A small robot needs an upper floor for its electronics, above a sheet-metal body. The datum lies on the body's top, midway between the wheel axles and between the sides, with x rearward, y to the right and z up. It offers M4 threads at x = 32, y = ±25.5 mm. A rear plate at x = 145 sends M3 screws forward at y = ±50, z = 40.5. Boards and cables below reach z = 39. On top come a computer on M2.5 posts at x = 82 and 131, y = 1 and 59; a 47 g scanner on a stand with 2.9 mm tapping screws from below at x = -20.5 and 13.5, y = ±17; and a stick-on board of 46 x 35 mm. A switch holder grips the left edge with a groove 5.4 mm high. Keep behind x = -30 and within y = ±75. The deck must lift off from above. Twenty a year.

The loads are a few hundred grams, so a PETG print is enough at 20 a year. The plate is 5 mm thick, which suits the holder's groove, and measures 173.5 x 140 mm. Its underside is at z = 45, clear of the cables.

Two columns, 18 mm in diameter, stand on the M4 threads. Their 12 mm bores are open at the top and end in a countersink above a 2 mm floor. A short M4 screw and a long key therefore fix the deck from above. A 2 mm fillet strengthens each column's root.

The columns alone would let the rear end rock, so two lugs there take melted-in M3 inserts for the rear plate's screws. The deck prints top face down with columns and lugs upward, which gives a smooth top and needs no support under the plate.

CAD program (build123d, mm):

```python
"""Deck. z = 0 is the ground under the wheels, 85 mm below the datum on the body's top; x and y are as in the brief."""

from build123d import *

SIDES = (-1, 1)
CLEAR_M25, CLEAR_M3, CLEAR_M4 = 2.9, 3.4, 4.5
SHELL_REAR = 145
SHELL_HALF = 70
SHELL_TOP = 85
DECK_FRONT, DECK_TOP, DECK_T = -28.5, 135, 5
DECK_UNDER = DECK_TOP - DECK_T
COLUMNS, COLUMN_D, COLUMN_BORE, COLUMN_FLOOR = [(32, s * 25.5) for s in SIDES], 18, 12, 2
DECK_LUGS, DECK_LUG = [(s * 50, DECK_UNDER - 4.5) for s in SIDES], 10
STAND_X = -3.5
POST_PITCH = 34
POSTS = [(STAND_X + a * POST_PITCH / 2, b * POST_PITCH / 2) for a in SIDES for b in SIDES]
PI_CORNER = (78.5, 62.5)
PI_HOLES = [(x, y) for x in (3.5, 61.5) for y in (3.5, 52.5)]
PI_POSTS = [(PI_CORNER[0] + y, PI_CORNER[1] - x) for x, y in PI_HOLES]


def frame(origin, z_dir, x_dir=None):
    return Plane(origin=origin, x_dir=x_dir, z_dir=z_dir).location


def rod(d, z0, z1, at=(0, 0)):
    return Solid.make_cylinder(d / 2, z1 - z0, Plane((*at, z0)))


def brick(x0, x1, y0, y1, z0, z1):
    return Solid.make_box(x1 - x0, y1 - y0, z1 - z0, Plane((x0, y0, z0)))


with BuildPart() as deck:
    add(brick(DECK_FRONT, SHELL_REAR, -SHELL_HALF, SHELL_HALF, DECK_UNDER, DECK_TOP))
    add([rod(COLUMN_D, SHELL_TOP, DECK_UNDER, p) for p in COLUMNS])
    fillet([e for e in deck.edges().filter_by(GeomType.CIRCLE) if abs(e.center().Z - DECK_UNDER) < 0.01], 2)
    add([brick(SHELL_REAR - DECK_LUG, SHELL_REAR, y - DECK_LUG / 2, y + DECK_LUG / 2, z - DECK_LUG / 2, DECK_UNDER) for y, z in DECK_LUGS])
    seat, funnel = SHELL_TOP + COLUMN_FLOOR, (COLUMN_BORE - CLEAR_M4) / 2
    for p in COLUMNS:  # each bore ends in the countersink of its screw
        add([rod(COLUMN_BORE, seat + funnel, DECK_TOP, p), Solid.make_cone(CLEAR_M4 / 2, COLUMN_BORE / 2, funnel, Plane((*p, seat))), rod(CLEAR_M4, SHELL_TOP, seat, p)], mode=Mode.SUBTRACT)
    add([frame((SHELL_REAR, y, z), (-1, 0, 0)) * rod(4, 0, 7) for y, z in DECK_LUGS], mode=Mode.SUBTRACT)
    add([rod(CLEAR_M3, DECK_UNDER, DECK_TOP, p) for p in POSTS] + [rod(CLEAR_M25, DECK_UNDER, DECK_TOP, p) for p in PI_POSTS], mode=Mode.SUBTRACT)

result = deck.part
```
